Design the repeating plate of a two-liquid heat exchanger. Quantity: 1,140,000 a year, 57 in each unit.

The plates stack at 2.3 mm pitch, and each one's neighbours are the same part turned 180° in its plane. Liquids alternate from gap to gap. Four galleries run through the stack, each 19 mm across, at (±22, ±60) mm from the plate's centre. In any gap, the two galleries on one long side must open and the two on the other must be shut. Every gap must also be sealed from the air.

Each plate should offer at least 0.010 m² to the liquid and stir it well. Grains of 1 mm must pass. The test load is 12 bar in one gap with the next one empty. The liquids are water or 30% glycol, at 5 to 120 °C.

The room is 90 × 170 mm. An inspector must be able to see from outside whether a plate lies the wrong way round. One special plate in the stack is already marked at x = 16 on its end.

One pressing in 0.3 mm annealed 304 does all of this. Copper foil, 0.04 mm thick, is pressed with it and brazes the stack.

Herringbone ribs, 2 mm deep and at 67° to the long axis, cross those of the turned neighbour. Each crossing ties 45 mm², so 12 bar loads it with 54 N. Where a rib crosses a furrow 2 mm stays open, enough for the grains.

The lands round the holes are at crest height on one long side and at groove height on the other. Turned plates therefore meet at one side and shut it, and stand 4 mm apart at the other.

The skirt leans 8.5°: 2.3 × sin 8.5° = 0.34 mm, just room for sheet and foil. It is 7 mm deep along the sides and 8.5 mm round the ends.

Flanks of 46° and 0.9 mm inside radii hold the stretch to 26%. The holes are pierced after forming, so they stay round. A nick 3 mm wide and 1 mm deep at x = 24 shows which way the plate lies.

The model, in build123d:

```python
"""Channel plate."""

from functools import cache
from math import cos, radians, sin, sqrt, tan
from build123d import *

SHEET, DEPTH = 0.3, 2  # strip and pressing depth
PITCH = DEPTH + SHEET
LENGTH, WIDTH, CORNER = 150, 78, 10  # at the root of the skirt
LEAN = 8.5  # nested skirts leave 0.04 for the foil
SKIRT_SIDE, SKIRT_END, SKIRT_R = 7, 8.5, 0.6
JOG_FROM, JOG_TO = 57, 60  # where the skirt deepens
NOTCH_L, NOTCH_H = 4.5, 0.4  # its edge dips just before that
REAR_RIM = SKIRT_END - PITCH  # the last skirt ends level with the one before it
MARK_W, MARK_DEPTH, MARK_R = 3, 1, 0.5  # a nick in one end tells which way round a plate lies in the stack
CHANNEL_MARK = 24
FORM_DEPTH = 11  # the skirt before trimming
HOLE_X, HOLE_Y = 22, 60
GALLERY_D, LAND_D = 19, 25
RIBS, RIB_PITCH = 18, 6.2  # grooves that run out at a long side
RIB_SLANT = 23  # a chevron of 67 degrees to the flow
RIB_FLANK, RIB_R = 46, 0.9  # slope and inside radius
RIB_STUB = 6  # length of the ribs between two lands
RIB_STEP = RIB_PITCH * cos(radians(RIB_SLANT))
RIB_FLAT = RIB_STEP / 2 - DEPTH / tan(radians(RIB_FLANK)) - (2 * RIB_R + SHEET) * tan(radians(RIB_FLANK / 2))
RIB_FOOT = RIB_STEP - RIB_FLAT
LARGE_SEAT, SMALL_SEAT = 18, 14  # holes for the spigots, in covers and end plates alike
LARGE_AT, SMALL_AT = (-HOLE_X, HOLE_Y), (HOLE_X, HOLE_Y)
DRAIN_AT, REAR_DRAIN_AT = (-HOLE_X, -HOLE_Y), (HOLE_X, -HOLE_Y)
FRONT_SEATS = {LARGE_AT: LARGE_SEAT, SMALL_AT: SMALL_SEAT, DRAIN_AT: SMALL_SEAT}
START_HOLES = FRONT_SEATS | {REAR_DRAIN_AT: SMALL_SEAT}
CHANNEL_HOLES = dict.fromkeys(START_HOLES, GALLERY_D)


def rib_lines(side):
    """Middle and length of each groove (side -1) or ridge (side 1) of half a plate; they stop short of the lands."""
    way = Vector(side * cos(radians(RIB_SLANT)), -sin(radians(RIB_SLANT)))
    rise, clear = WIDTH / 2 * tan(radians(RIB_SLANT)), (LAND_D + RIB_FOOT) / 2
    for k in range(-RIBS, RIBS):
        at_edge = (k + (side < 0) / 2) * RIB_PITCH
        apex, stops = Vector(0, at_edge + rise), [-RIB_FOOT]
        if abs(apex.Y) > LENGTH / 2 + RIB_PITCH:
            continue
        for y in (-HOLE_Y, HOLE_Y):
            hole = Vector(side * HOLE_X, y) - apex
            if (miss := abs(hole.cross(way).Z)) < clear:
                stops += [hole.dot(way) + s * sqrt(clear**2 - miss**2) for s in (-1, 1)]
        if abs(at_edge) < RIBS * RIB_PITCH / 2:
            stops.append(WIDTH / 2 + 2 * RIB_FOOT)
        elif abs(apex.Y) > HOLE_Y:
            stops[1:] = [RIB_STUB]
        yield from ((apex + way * (a + b) / 2, b - a) for a, b in zip(stops[::2], stops[1::2]))


@cache
def rib(length, tip_r, root_r):
    """A rounded rib along Y with round ends, standing on Z = 0."""
    with BuildPart() as bead:
        with BuildSketch(Plane.XZ.offset(-length / 2)) as section:
            with BuildLine():
                tip = JernArc((RIB_FLAT / 2, DEPTH), (1, 0), tip_r, -RIB_FLANK)
                root = JernArc((RIB_FOOT / 2, 0), (-1, 0), root_r, -RIB_FLANK)
                Line(tip @ 1, root @ 1)
                Polyline(root @ 0, (0, 0), (0, DEPTH), tip @ 0)
            make_face()
        extrude(amount=length, dir=(0, -1, 0))
        revolve(section.sketch, Axis((0, length / 2), (0, 0, 1)), 180)
        add(bead.part, rotation=(0, 0, 180))
    return bead.part


def half_field(side, skin):
    """Grooves sunk between high lands (side -1), or ridges raised between low lands (side 1)."""
    lands = Plane.XY.offset(skin + DEPTH * (side > 0))
    radii = (RIB_R + SHEET - skin, RIB_R + skin)[::side]
    turn = Rot(Z=90 - side * RIB_SLANT) * Rot(Y=180 * (side > 0))
    ribs = [lands * Pos(middle) * turn * rib(length, *radii) for middle, length in rib_lines(side)]
    with BuildPart() as half:
        with BuildSketch(lands):
            Rectangle(2 * WIDTH, 2 * LENGTH)
        extrude(amount=FORM_DEPTH)
        add(ribs, mode=Mode.ADD if side > 0 else Mode.SUBTRACT)
        split(bisect_by=Plane.YZ, keep=Keep.TOP if side > 0 else Keep.BOTTOM)
    return half.part


@cache
def plate_form(skin):
    """All that lies behind a plate's front face (skin 0) or its rear face (skin SHEET)."""
    halves = [half_field(side, skin) for side in (-1, 1)]
    flare = FORM_DEPTH * tan(radians(LEAN)) - skin / cos(radians(LEAN))
    with BuildPart() as form:
        add(halves)
        with BuildSketch(-Plane.XY.offset(FORM_DEPTH)):
            RectangleRounded(WIDTH + 2 * flare, LENGTH + 2 * flare, CORNER + flare)
        extrude(amount=FORM_DEPTH + 1, taper=LEAN, mode=Mode.INTERSECT)
        skirt = form.faces().filter_by(lambda f: abs(f.normal_at().Z + sin(radians(LEAN))) < 0.001)
        fillet(skirt.edges().filter_by_position(Axis.Z, -1, PITCH + SHEET), SKIRT_R + SHEET - skin)
    return form.part


def beyond_rim(level=False):
    """All that lies past the skirt's trimmed edge."""
    jogged = [(0, SKIRT_SIDE), (JOG_FROM - NOTCH_L, SKIRT_SIDE), (JOG_FROM, SKIRT_SIDE - NOTCH_H), (JOG_TO, SKIRT_END), (LENGTH, SKIRT_END)]
    rim = [(0, REAR_RIM), (LENGTH, REAR_RIM)] if level else jogged
    with BuildPart() as beyond:
        with BuildSketch(Plane.YZ):
            Polygon(*rim, (LENGTH, 2 * FORM_DEPTH), (0, 2 * FORM_DEPTH), align=None)
            mirror(about=Plane.YZ)
        extrude(amount=WIDTH, both=True)
    return beyond.part


@cache
def pressing():
    """Every plate as it leaves the forming die. The foil pressed onto its rear face melts into the joints and isn't drawn"""
    front, rear = plate_form(0), plate_form(SHEET)
    with BuildPart() as tray:
        add(front)
        add(rear, mode=Mode.SUBTRACT)
    return tray.part


holes = CHANNEL_HOLES
mark = CHANNEL_MARK
level = False

tray, offcut = pressing(), beyond_rim(level)
with BuildPart() as scrap:
    add(offcut)
    for spot, d in holes.items():
        with Locations(spot):
            Cylinder(d / 2, 2 * FORM_DEPTH)
    if mark:
        with BuildSketch(Plane.XZ.offset(-LENGTH / 2)), Locations((mark, SKIRT_END)):
            RectangleRounded(MARK_W, 2 * MARK_DEPTH, MARK_R)
        extrude(amount=-CORNER)
with BuildPart() as plate:
    add(tray)
    add(scrap.part, mode=Mode.SUBTRACT)

result = plate.part
```
